- Cross-member at the front of a drone's centre frame. It ties two flat decks together and carries the nose.
- Datum: middle of its front face; x sideways, y forward, z up, in mm.
- Decks bear at z +41 and −41. Their M5 screws stand at x ±30 and ±88, 10 behind the front face.
- Cast arm sockets stand at both ends. Their flanks cross the front-face line at x ±124 and close in toward the rear, at 48° to the x axis.
- The nose bolts to the front face with four M5 screws at x ±46, z −24 and +22. It weighs about 1.3 kg, centred 190 ahead, at up to 2.2 g.
- Cables pass in a 37.9 round bush at x 0, z +14.
- Outdoor use, vibration.
- 5,000 a year.

The beam needs two flat faces for the decks and one for the nose, with access from behind for the nose screws. A channel open to the rear gives all three. Its section is constant, so it is extruded in 6063-T6 and cut to length.

It is 82 mm high with 17 mm flanges. These are 5 mm thick because the deck screws thread straight into them: one diameter of M5 thread, and no loose nuts inside the frame. The web needs only 3 mm. The nose pulls on its upper screws with about 28 N × 190/46 = 116 N in all.

The front face is 246 mm long, and the ends are mitred to run beside the sockets' flanks, with a gap of 0.6 mm at the lower deck that grows to about 2 mm with the castings' draft. A 38 mm hole takes the cable bush, and four 5.5 mm holes the nose screws. All holes are drilled in a jig and the eight in the flanges tapped M5, then the beam is painted black with these threads plugged.

The model, in build123d:

```python
"""Front beam.

The origin is the brief's datum, but here x points forward and y to the left.
ARM_Z, NOSE_HOLE_Z and the z in TUB_SCREWS are heights on the aircraft; ARM_Z, the arm plane, is the beam's mid-height.
"""

import math
from collections import namedtuple
from build123d import *

def tan(degrees):
    return math.tan(math.radians(degrees))


def mirrored_v(half):
    return half + [(c[0], -c[1], *c[2:]) for c in half[::-1] if c[1]]


CLEAR = {3: 3.4, 4: 4.5, 5: 5.5, 6: 6.6, 8: 8.2}  # clearance holes
RIGHT = (1, 0, 0)
SIDES = (1, -1)
ARM_Z = 692
ARM_ANGLE = 48
FRAME_HALF = 41  # from the arm plane to each deck
CROSS_BEAM_HALF = 123
BEAM_WEB, BEAM_FLANGE, BEAM_FLANGE_T = 3, 17, 5
CROSS_BEAM_SCREW = 88
MIDDLE_BEAM_SCREW = 30
BEAM_SCREW_IN = 10
NOSE_HOLE_Z, NOSE_HOLE_D = 706, 38
TUB_SCREWS = [(s * 46, z) for s in SIDES for z in (668, 714)]
Drilled = namedtuple("Drilled", "seat start depth d tap ream blind sink", defaults=(0, False, False, 0))


def point(axis, u, v, along):
    return Vector({"X": (along, u, v), "Y": (u, along, v), "Z": (u, v, along)}[axis])


def rounded_path(points, radii, closed):
    """The lines and arcs through corner points in space."""
    bends = []
    for k, (corner, radius) in enumerate(zip(points, radii)):
        if not radius:
            bends.append((corner, None, corner))
            continue
        a, b = (corner - points[k - 1]).normalized(), (points[(k + 1) % len(points)] - corner).normalized()
        half = math.acos(a.dot(b)) / 2
        leg = radius * math.tan(half)
        bends.append((corner - a * leg, corner + (b - a).normalized() * (radius / math.cos(half) - radius), corner + b * leg))
    edges = []
    for k, (start, middle, end) in enumerate(bends):
        if middle is not None:
            edges.append(Edge.make_three_point_arc(start, middle, end))
        onward = bends[(k + 1) % len(bends)][0]
        if (closed or k + 1 < len(bends)) and (onward - end).length > 1e-5:
            edges.append(Edge.make_line(end, onward))
    return edges


def inset_by(corners, inset):
    flat = [Vector(*c[:2]) for c in corners]
    hand = math.copysign(1, sum(flat[k - 1].cross(p).Z for k, p in enumerate(flat)))
    moved = []
    for k, p in enumerate(flat):
        a, b = (p - flat[k - 1]).normalized(), (flat[(k + 1) % len(flat)] - p).normalized()
        q = p + Vector(0, 0, hand).cross(a + b) * (inset / (1 + a.dot(b)))
        radius = corners[k][2] if len(corners[k]) > 2 else 0
        moved.append((q.X, q.Y, radius and max(radius - inset * math.copysign(1, a.cross(b).Z * hand), 0.3)))
    return moved


def sketch(corners, axis="Z", at=0, inset=0):
    corners = inset_by(corners, inset)
    return Face(Wire(rounded_path([point(axis, u, v, at) for u, v, _ in corners], [c[2] for c in corners], True)))


def blend(*sketches):
    return Solid.make_loft([s.outer_wire() for s in sketches], ruled=True)


def prism(corners, axis, start, end, draft=0, inset=0):
    """An extrusion that narrows by its draft from start to end."""
    if draft:
        return blend(sketch(corners, axis, start, inset), sketch(corners, axis, end, inset + abs(end - start) * tan(draft)))
    return Solid.extrude(sketch(corners, axis, start, inset), point(axis, 0, 0, end - start))


def spun(profile, axis="Z", u=0, v=0):
    """A revolve of corners (radius, place along the axis)."""
    edges = rounded_path([point(axis, u + c[0], v, c[1]) for c in profile], [c[2] if len(c) > 2 else 0 for c in profile], True)
    return Solid.revolve(Face(Wire(edges)), 360, Axis(point(axis, u, v, 0), point(axis, 0, 0, 1)))


def cut(*solids):
    add(list(solids), mode=Mode.SUBTRACT)


def seat(at, out):
    """Where a screw's head bears; its z points out of the work."""
    return Plane(at, z_dir=out).location


def through(seats, d, depth, start=0, ream=False):
    return [Drilled(s, start, depth, d, ream=ream) for s in seats]


def tapped(seats, size, depth, start=0, blind=False):
    return [Drilled(s, start, depth, size, size, blind=blind) for s in seats]


PITCH = {3: 0.5, 4: 0.7, 5: 0.8, 6: 1}


def drill(holes):
    tools = []
    for hole in holes:
        r, top, end = hole.d / 2, 0.6 - hole.start, -hole.start - hole.depth
        profile = [(0, top), (r, top), (r, end), (0, end)]
        if hole.blind:
            core, floor = r - PITCH[hole.tap] / 2, end - 3 * PITCH[hole.tap]
            profile[3:] = [(core, end), (core, floor), (0, floor - 0.6 * core)]
        if hole.sink:
            profile[1:2] = [(hole.sink / 2 + top, top), (r, r - hole.sink / 2)]
        tools.append(hole.seat * spun(profile))
    cut(*tools)


BEAM_SECTION = mirrored_v([(0, FRAME_HALF, 0.8), (-BEAM_FLANGE, FRAME_HALF, 0.8), (-BEAM_FLANGE, FRAME_HALF - BEAM_FLANGE_T, 0.8), (-BEAM_WEB, FRAME_HALF - BEAM_FLANGE_T, 2)])


def flange_holes(*spacings):
    return tapped([seat((-BEAM_SCREW_IN, a * y, b * FRAME_HALF), (0, 0, b)) for y in spacings for a in SIDES for b in SIDES], 5, BEAM_FLANGE_T + 1)


def web_seats(places):
    return [seat((0, y, z - ARM_Z), RIGHT) for y, z in places]


FRONT_BEAM_HOLES = flange_holes(CROSS_BEAM_SCREW, MIDDLE_BEAM_SCREW) + through(web_seats(TUB_SCREWS), CLEAR[5], BEAM_WEB + 1) + through(web_seats([(0, NOSE_HOLE_Z)]), NOSE_HOLE_D, BEAM_WEB + 1)
half = CROSS_BEAM_HALF
mitre = 90 - ARM_ANGLE
holes = FRONT_BEAM_HOLES

with BuildPart() as channel:
    add(prism(BEAM_SECTION, "Y", -half, half))
    add(prism(mirrored_v([(1, half + tan(mitre)), (-20, half - 20 * tan(mitre))]), "Z", -50, 50), mode=Mode.INTERSECT)
    drill(holes)

result = channel.part
```
